The rotating end of a drone motor: it joins the magnet ring, two bearings and two folding blades. Heights z are along the motor's axis.

- Bearings: two 25 x 37 x 7, at z = 75 to 82 and 101 to 108, on a fixed spindle. A circlip above the outer one must be reachable.
- Magnet ring: 108 mm bore, 113 outside, bonded, top edge at z = 93. The magnets inside it end at z = 88.
- Blades: pivots 42 mm either side of the axis, on M8 bolts with a 12 mm shoulder. The lower washers, 26 mm across, lie at z = 109. A clamp at z = 121 joins both bolts.
- Rain disc: four M2 screws at (±24, ±41), z = 100.

The stator below needs cooling air. Its windings stand still, 37 to 48 mm from the axis, and reach up to z = 91: the bell must turn clear of them. Four motor screws, 26.4 mm from the axis, must be reachable with the bell on. Each blade pulls outward with 4 kN at 2,500 rpm; peak torque is 19 N m. Rain and hosing must not stand on the bearing. 240,000 a year.

At 240,000 a year, a die casting in A380 gives the shape, and turning makes it run true: both 36.97 mm bearing seats and the magnet ring's spigot are cut on one axis. The seats are slightly tight, so that the outer rings still hold when the bell is hot.

A 4 mm disc joins the bearing neck to the rim. Two posts lift the blades to their height. The bolt's shoulder enters the post by 3 mm and tightens on the floor there. The blade lies about midway between this pilot and the clamp, so the pilot takes some 2.1 kN: 2,100 / (12 x 3) = 58 MPa.

Six windows, 14 mm wide and about 20 long, let air through. They start 22.6 mm from the axis, so turning the bell brings one over each motor screw.

The neck stands above the outer bearing and would hold water like a cup. Two 6 mm slots, cut down to the bearing's face, drain it.

The part in build123d (millimetres):

```python
"""Motor bell."""

from collections import namedtuple
from math import radians, sin, tan
from build123d import *

SIDES = (1, -1)
LEAD_IN = 0.5  # at the mouths of bores
BELL_R, RING_R, BELL_TOP, BOSS_R = 56.5, 54, 100, 22
BEARING_R, BEARING_W, BEARINGS_Z = 18.5, 7, (75, 101)  # 6805 ball bearings, sealed, with C3 play
BEARING_SEAT = BEARING_R - 0.015
DISC_SCREW = (24, 41)
NECK_DRAIN = 6  # two slots in the bell's neck let water off the outer bearing
BELL_WINDOW = (22.6, 43, 7)
BELL_WINDOWS = (50, 90, 130)
BLADE_PIVOT = 42
BLADE_SEAT = 109
BLADE_ROOT = 10
WASHER_T = 1
BOLT_D = 12
BOLT_PILOT = 3
CLAMP_Z = BLADE_SEAT + 2 * WASHER_T + BLADE_ROOT
Bore = namedtuple("Bore", "at along d depth tap pitch ream", defaults=(False, None, False))


def poly(points, r=0):
    """A flat outline. A corner is rounded by r, or by a third number of its own."""
    return Face(rounded_path(points, r, closed=True))


def rounded_path(points, r, closed=False):
    corners, stops = [Vector(p[0], p[1]) for p in points], []
    for k, here in enumerate(corners):
        radius = points[k][2] if len(points[k]) > 2 else r
        if not radius or not closed and k in (0, len(corners) - 1):
            stops.append((here, None, here))
            continue
        back, on = (corners[k - 1] - here).normalized(), (corners[(k + 1) % len(corners)] - here).normalized()
        half = radians(back.get_angle(on)) / 2
        stops.append((here + back * radius / tan(half), here + (back + on).normalized() * radius * (1 / sin(half) - 1), here + on * radius / tan(half)))
    edges = []
    for k, stop in enumerate(stops):
        if stop[1] is not None:
            edges.append(Edge.make_three_point_arc(*stop))
        following = stops[(k + 1) % len(stops)][0]
        if (closed or k < len(stops) - 1) and (following - stop[2]).length > 1e-6:
            edges.append(Edge.make_line(stop[2], following))
    return Wire(edges)


def rect(x0, x1, y0, y1, r=0):
    return poly([(x0, y0), (x1, y0), (x1, y1), (x0, y1)], r)


def oblong(half_x, half_y, r=0, x=0, y=0):
    return rect(x - half_x, x + half_x, y - half_y, y + half_y, r)


def disc(d, x=0, y=0):
    return Face(Wire.make_circle(d / 2, Plane((x, y, 0))))


def pairs(points):
    return [(side * x, y) for x, y in points for side in SIDES]


def four(x, y):
    return pairs([(x, y), (x, -y)])


def prism(face, z0, z1, draft=0, on=Plane.XY):
    """The sketch drawn at z0 and extruded to z1, narrowing by the draft."""
    solid = Solid.extrude(face.moved(Pos(0, 0, z0)), (0, 0, z1 - z0))
    if draft:
        walls = [f for f in solid.faces() if abs(f.normal_at().Z) < 0.5]
        solid = solid.draft(walls, Plane((0, 0, z0), z_dir=(0, 0, z1 - z0)), draft)
    return solid.moved(on.location)


def pad(faces, z0, z1, draft=0, on=Plane.XY, mode=Mode.ADD):
    add([prism(face, z0, z1, draft, on) for face in (faces if isinstance(faces, list) else [faces])], mode=mode)


def pocket(faces, z0, z1, draft=0, on=Plane.XY):
    pad(faces, z0, z1, draft, on, Mode.SUBTRACT)


def spun(profile, on=Plane.XY):
    """The (radius, z) profile revolved."""
    return Solid.revolve(poly(profile).moved(Plane.XZ.location), 360, Axis.Z).moved(on.location)


def turned(profile, on=Plane.XY, mode=Mode.ADD):
    add(spun(profile, on), mode=mode)


def ring(bore, outside, z0, z1):
    return [(bore / 2, z0), (outside / 2, z0), (outside / 2, z1), (bore / 2, z1)]


def drill(bores):
    add([Solid.make_cylinder(b.d / 2, b.depth + 1, Plane(Vector(b.at) - Vector(b.along), z_dir=b.along)) for b in bores], mode=Mode.SUBTRACT)


def lead_in(d, mouth, inward, on=Plane.XY):
    """Chamfers the mouth of a bore."""
    pocket(disc(d + 2 * LEAD_IN), mouth, mouth + inward, 45, on)


DOWN = (0, 0, -1)
CIRCLIP_Z = BEARINGS_Z[1] + BEARING_W
BELL_RIM, BELL_SPIGOT, BELL_NECK, BOLT_RELIEF = 93, 89, CLAMP_Z - 1, 2
BOLT_SEAT, BELL_UNDER = BLADE_SEAT - BOLT_PILOT, 92.6


def bell_casting():
    low, high = BEARINGS_Z[0], BEARINGS_Z[1]
    with BuildPart() as bell:
        turned([(18.1, low), (BOSS_R - 0.3, low), (BOSS_R + 0.2, 96, 1.5), (50.6, 96, 1), (51, BELL_SPIGOT), (RING_R + 0.3, BELL_SPIGOT), (RING_R + 0.5, BELL_RIM - 0.4),
                (BELL_R, BELL_RIM - 0.4), (BELL_R - 0.2, BELL_TOP), (BOSS_R + 0.2, BELL_TOP), (BOSS_R - 0.1, BELL_NECK), (18.2, BELL_NECK), (17.8, high + 0.4),
                (17, high + 0.4), (16.6, BELL_RIM - 0.4), (17, low + BEARING_W - 0.4), (17.9, low + BEARING_W - 0.4)])
        pad([disc(22, side * BLADE_PIVOT) for side in SIDES], BLADE_SEAT, BELL_TOP - 1, -1.5)
        pad([disc(15, side * BLADE_PIVOT) for side in SIDES], BELL_UNDER, 97, -3)
        pocket([disc(6.2, side * BLADE_PIVOT) for side in SIDES], BLADE_SEAT, BELL_UNDER, 2)
        pocket([disc(8.4, side * BLADE_PIVOT) for side in SIDES], BLADE_SEAT, BOLT_SEAT - BOLT_RELIEF, 1)  # relief for the bolt's run-out
        pocket([disc(BOLT_D - 0.8, side * BLADE_PIVOT) for side in SIDES], BLADE_SEAT, BOLT_SEAT + 0.4, 3)
        pocket(oblong(NECK_DRAIN / 2, BOSS_R + 2), CIRCLIP_Z, BELL_NECK + 1, -2)
        # Cooling windows. With the rain disc off, a key reaches the motor's screws through them, and the motor comes off whole.
        inner, outer, half = BELL_WINDOW
        pocket([rect(inner, outer, -half, half, half - 0.5).rotate(Axis.Z, a + b) for a in BELL_WINDOWS for b in (0, 180)], BELL_TOP, 94, -2)
    return bell.part


BELL_BORES = [Bore((side * BLADE_PIVOT, 0, BOLT_SEAT), DOWN, 8, 15, True) for side in SIDES] + [Bore((*p, BELL_TOP), DOWN, 2, 5, True) for p in four(*DISC_SCREW)]
PILOT_BORES = [Bore((side * BLADE_PIVOT, 0, BLADE_SEAT), DOWN, BOLT_D, BOLT_PILOT) for side in SIDES]

with BuildPart() as bell:
    add(bell_casting())
    turned(ring(2 * RING_R - 0.06, 120, 80, BELL_RIM), mode=Mode.SUBTRACT)
    pocket(disc(2 * BEARING_SEAT), BEARINGS_Z[0] + BEARING_W, 70)  # seats for 6805 bearings
    pocket(disc(2 * BEARING_SEAT), BEARINGS_Z[1], 120)
    for mouth, inward in ((BEARINGS_Z[0], 1), (BELL_NECK, -1)):
        lead_in(2 * BEARING_R, mouth, inward)
    drill(BELL_BORES + PILOT_BORES)

result = bell.part
```
